The piston of a 6 mm air cylinder carries a ring magnet, 5.5 mm outside and 3.5 mm inside, that works switches outside the housing. This part keeps the magnet on and is also the face that lands on the front stop.

Taking the rod's shoulder as datum:
- The shoulder is 2.99 mm across, with a 2.08 mm spigot through the part.
- On the other side a nut's boss, flat out to 3.15 mm, clamps the part with 200 N. The spigot is 1.5 mm long and must still enter the nut by at least 0.5 mm.
- The stop is a soft ring with a 4 mm hole. It pushes the part toward the nut with up to 85 N, 5 million times.
- The magnet has 0.2 mm of play and must feel none of this.
- The part runs clear of the 6 mm bore, and 10,000 are needed a year.

A plain washer does both jobs. It is blanked and pierced from 0.8 mm 304 strip and tumbled. Ordinary steel would draw the magnet's field away from the switches.

The outside is 5.6 mm, enough to cover the magnet and still 0.2 mm clear of the bore all round. The 2.25 mm hole clears the root of the rod's shoulder, so the washer lies flat. That leaves about 3 mm² under the clamp, or 66 MPa at 200 N.

The stop pushes outside the boss, at a mean radius of 2.4 mm, so the rim bends like a short shelf. With 85 N on a lever of 0.8 mm round the boss's edge, 0.8 mm of thickness sees about 66 MPa. It stays stiff enough not to use up the magnet's 0.2 mm of play, and 0.7 mm of spigot is left for the nut.

The model, in CadQuery:

```python
"""Magnet retainer."""

import cadquery as cq

RETAINER_D, RETAINER_BORE, RETAINER_THICK = 5.6, 2.25, 0.8  # its bore clears the shoulder's root

result = (
    cq.Workplane("XY")
    .circle(RETAINER_D / 2)
    .circle(RETAINER_BORE / 2)
    .extrude(RETAINER_THICK)
)
```
